Behind the front window of a robotic mower sit a camera, a lamp and a range finder, each in a plastic sleeve. Light reflected inside the window would blind the camera, so the gap between sleeves and window must be closed.

Datum: the camera's axis, x sideways.
- The gap is 1.4 mm.
- The camera's sleeve is 17.6 mm square outside and 14.6 inside; its lens barrel is 12 across, with an 8 mm opening.
- The other two sleeves, at x = ±13.5, are 10.8 across outside and 8.4 inside. Their lenses are 5.6 and 3 across.
- The room behind the window is 54.5 x 20.5 mm.
- The seal must stay put while the window is fitted from the front.
- 20,000 a year.

Black foam blocks the light and makes up for small differences between three sleeve ends. A thickness of 2 mm is squeezed by 30% in the 1.4 mm gap, enough to touch everywhere without pushing the window out.

The outline, 40 x 18.6 mm with 3 mm corners, covers all three sleeves and leaves about 1 mm to the walls above and below. The holes are smaller than the sleeves' bores, so the whole width of each sleeve's end presses on foam: 12 mm for the camera, 6.8 for its neighbours. Each is still wider than the lens opening behind it. Between the holes 4.1 mm of foam remain as the barrier.

The sheet has adhesive on one face and is stuck to the window first, so both go in together. A steel-rule die cuts outline and holes in one stroke.

CAD program (build123d, mm):

```python
"""Light seal. Black foam, stuck behind the window: no light passes from lamp or range finder to the camera."""

from build123d import *

LENS_PITCH = 13.5
LAMP_D = 8
CAMERA_LENS = 12
LIGHT_SEAL = (40, 18.6, 2)


def pairs(points):
    """Each point, and its mirror image on the right side."""
    return [(side * p[0], *p[1:]) for p in points for side in (1, -1)]


LAMPS = pairs([(LENS_PITCH, 0)])

with BuildPart() as seal:
    with BuildSketch():
        RectangleRounded(*LIGHT_SEAL[:2], 3)
        Circle(CAMERA_LENS / 2, mode=Mode.SUBTRACT)
        with Locations(*LAMPS):
            Circle(LAMP_D / 2 - 0.6, mode=Mode.SUBTRACT)
    extrude(amount=LIGHT_SEAL[2])

result = seal.part
```
